Each corner leg of a mobile packing machine is tied to the lower middle of the frame by a short horizontal member. From the leg's inner face as zero, the leg's axis lies 25 mm outward, and 185 mm inward is the axis of a 50 mm square post that turns straight down. The wheel under the leg pushes up with up to 2.1 kN, as much as 50 mm further out than the leg's axis; the machine stands in humid rooms, is rinsed every day, and takes 48 of these members a year.

The highest bending is at the post, 185 + 25 + 50 = 260 mm from the wheel: 2,100 x 260 = 546 N m. A 304 tube of 50 x 50 x 1.5 mm carries it at 546,000 / 4,430 = 123 MPa, against a yield of 210 MPa.

It is sawn and TIG welded. The leg end is square and butts on a flat face. The other end is mitred at 45 degrees to meet the downward post, with the long side on top: 210 mm above and 160 mm below. Using the same outside size as leg and post keeps the side of the frame flat for the panels.

The model, in CadQuery:

```python
"""Stub rail."""

import cadquery as cq

TUBE, LIGHT_WALL, CORNER = 50, 1.5, 3
DROP_X = 235

length = DROP_X - TUBE  # along the centre line

# Box tube along X
outer = cq.Workplane("YZ").rect(TUBE, TUBE).extrude(length + TUBE).edges("|X").fillet(CORNER)
bore = (
    cq.Workplane("YZ")
    .rect(TUBE - 2 * LIGHT_WALL, TUBE - 2 * LIGHT_WALL)
    .extrude(length + TUBE)
    .edges("|X")
    .fillet(CORNER - LIGHT_WALL)
)

# The far end is bevelled at 45 degrees about the centre line
bevel = (
    cq.Workplane("XZ")
    .polyline([
        (length - TUBE, -TUBE),
        (length + 2 * TUBE, -TUBE),
        (length + 2 * TUBE, 2 * TUBE),
    ])
    .close()
    .extrude(TUBE, both=True)
)

result = outer.cut(bore).cut(bevel)
```
